Two people lift a survey boat of about 55 kg by one grip at each side. The grip joins two round foot discs, 34 mm across and 6 mm thick, with centres 220 mm apart on a panel that slopes 44° from level. A wet, gloved hand needs at least 35 mm between grip and panel. The pull is 520 N, straight up, at the middle of the grip. It lives outdoors in fresh water and sun, and 60 are made a year.

The pull is not square to the panel, so the grip bends in two directions. Taken as a beam held at both ends, it sees 520 × 0.22 / 8 = 14 N m. The part of the pull along the panel, 360 N, tips the arch over its feet with 360 × 0.044 / 2 = 8 N m. Added together without relief, that is 22 N m.

A 316 stainless tube of 19 × 1.5 mm has a section modulus of 335 mm³, so the stress is 66 MPa against a yield of about 200. The diameter also suits a hand, and the steel needs no paint where gloves would rub it off.

One arc of 160 mm radius is rolled from straight tube. Its axis rises 44 mm over the discs, which leaves 44 − 9.5 + 6 = 40.5 mm for the hand. Both ends are then milled in one plane. The slanting cut is 28 mm long and still sits fully on a 34 mm disc, with room for the weld.

The model, in CadQuery:

```python
"""Handle."""

import math
import cadquery as cq

HANDLE_SPAN = 220
HANDLE_RISE = 44
HANDLE_D = 19
HANDLE_WALL = 1.5
HANDLE_R = ((HANDLE_SPAN / 2) ** 2 + HANDLE_RISE ** 2) / (2 * HANDLE_RISE)
HANDLE_ARC = 2 * math.degrees(math.asin(HANDLE_SPAN / 2 / HANDLE_R)) + 10  # as rolled, before its ends are faced

half_arc = math.radians(HANDLE_ARC / 2)
end_x = HANDLE_R * math.sin(half_arc)
end_z = HANDLE_RISE - HANDLE_R + HANDLE_R * math.cos(half_arc)

path = (
    cq.Workplane("XZ")
    .moveTo(-end_x, end_z)
    .threePointArc((0, HANDLE_RISE), (end_x, end_z))
)

handle = (
    cq.Workplane(
        cq.Plane(
            origin=(-end_x, 0, end_z),
            xDir=(0, 1, 0),
            normal=(math.cos(half_arc), 0, math.sin(half_arc)),
        )
    )
    .circle(HANDLE_D / 2)
    .circle(HANDLE_D / 2 - HANDLE_WALL)
    .sweep(path)
)

# face both ends on the XY plane
above = cq.Workplane("XY").box(
    2 * HANDLE_SPAN, 2 * HANDLE_D, 2 * HANDLE_RISE, centered=(True, True, False)
)

result = handle.intersect(above)
```
